- Job: the middle step of a toy's gear train. It takes the motor pinion's turn at 3:1 and passes it on at 3:1.
- It runs loose on a fixed 2 mm steel pin between two seat faces, at 0 and 8.8 mm along the pin (datum: the first face).
- Motor pinion: PA6, 10 teeth, module 0.6, 20°, profile shift +0.3, axis 12 mm away, teeth from 4.8 to 9.8 mm.
- Driven wheel: PA6, 30 teeth, module 0.6, shift -0.3, axis 12 mm away on the other side, teeth from 1.0 to 4.8 mm. Its 4.2 mm hub runs on from 4.8 to 8.6 mm.
- Speed 970 rpm. The driven wheel's clutch slips at 12 mN m at most, which is 4 mN m here.
- Greased, indoors, in a closed gearbox.
- 150,000 a year.

Both neighbours are PA6, so I mould this gear in acetal: unlike plastics wear less on each other. Wheel and pinion are one piece, which saves a joint.

The 30-tooth wheel is 2.4 mm wide and 18.8 mm over its tips. That leaves 12 - 9.4 - 2.1 = 0.5 mm to the hub on the next axis. The 10-tooth pinion is 5.6 mm long, so it covers the driven wheel's 3.8 mm face wherever the gear floats. Its +0.3 shift keeps the undercut of ten teeth slight. At 12 mN m the tooth force is 12/9 = 1.3 N, only 1.3/(3.8 x 0.6 x 0.25) = 2.3 MPa.

The bore is 2.1 mm for free running. Overall length is 8.4 mm, which leaves 0.4 mm of end play. The hub stands 0.4 mm proud of the wheel and takes the thrust, so the pin gate can sit on the wheel's face beside it and its stub rubs on nothing.

CAD program (build123d, mm):

```python
"""First gear. A wheel on z = 0, with its hub above and its pinion below.
z = 0 lies 5.8 mm along the pin from the first seat face, with the end play shared between both ends; z counts up the same way."""

import functools
import math
from build123d import *

GEAR_RUN = 0.1
MODULE = 0.6
PINION = 10
WHEEL = 30
BACKLASH = 0.1
PINION_TIP = 3.75
WHEEL_TIP = 9.4
PIN_D = 2
FACE = 2.4
GEAR_HUB = 4.2
GEAR_END = 14
FIRST_X = 11.2
FIRST_PINION = 5.6
UP = (Align.CENTER, Align.CENTER, Align.MIN)


def polar(radius, angle):
    return radius * math.cos(math.radians(angle)), radius * math.sin(math.radians(angle))


def toothed(teeth, shift, tip, thinner=0):
    """An involute outline at 20 degrees. A pinion has a tooth on its x axis, a wheel a gap."""
    pressure, pitch = math.radians(20), MODULE * teeth / 2
    base, root = pitch * math.cos(pressure), pitch - MODULE * (1.25 - shift) - thinner / 2
    thick = MODULE * (math.pi / 2 + 2 * shift * math.tan(pressure)) - BACKLASH / 2 - thinner
    involute = lambda a: math.tan(a) - a
    half = lambda r: math.degrees(thick / (2 * pitch) + involute(pressure) - involute(math.acos(min(base / r, 1))))
    radii, step = [base + (tip - base) * f for f in (0, 0.2, 0.55, 1)], 360 / teeth
    with BuildSketch() as outline:
        with BuildLine():
            for k in range(teeth):
                mid = step * (k + (teeth > PINION) / 2)
                for side in (-1, 1):
                    Line(polar(root, mid + side * half(base)), polar(base, mid + side * half(base)))
                    Spline([polar(r, mid + side * half(r)) for r in radii])
                CenterArc((0, 0), tip, mid - half(tip), 2 * half(tip))
                CenterArc((0, 0), root, mid + half(base), step - 2 * half(base))
        make_face()
    return outline.sketch


def pinion_outline(thinner=0):
    return toothed(PINION, 0.3, PINION_TIP - thinner / 2, thinner)


@functools.cache
def wheel_outline():
    return toothed(WHEEL, -0.3, WHEEL_TIP)


with BuildPart() as gear:
    extrude(wheel_outline(), amount=FACE, dir=(0, 0, 1))
    Cylinder(GEAR_HUB / 2, GEAR_END - FIRST_X, align=UP)
    extrude(pinion_outline(), amount=FIRST_PINION, dir=(0, 0, -1))
    Hole((PIN_D + GEAR_RUN) / 2)

result = gear.part
```
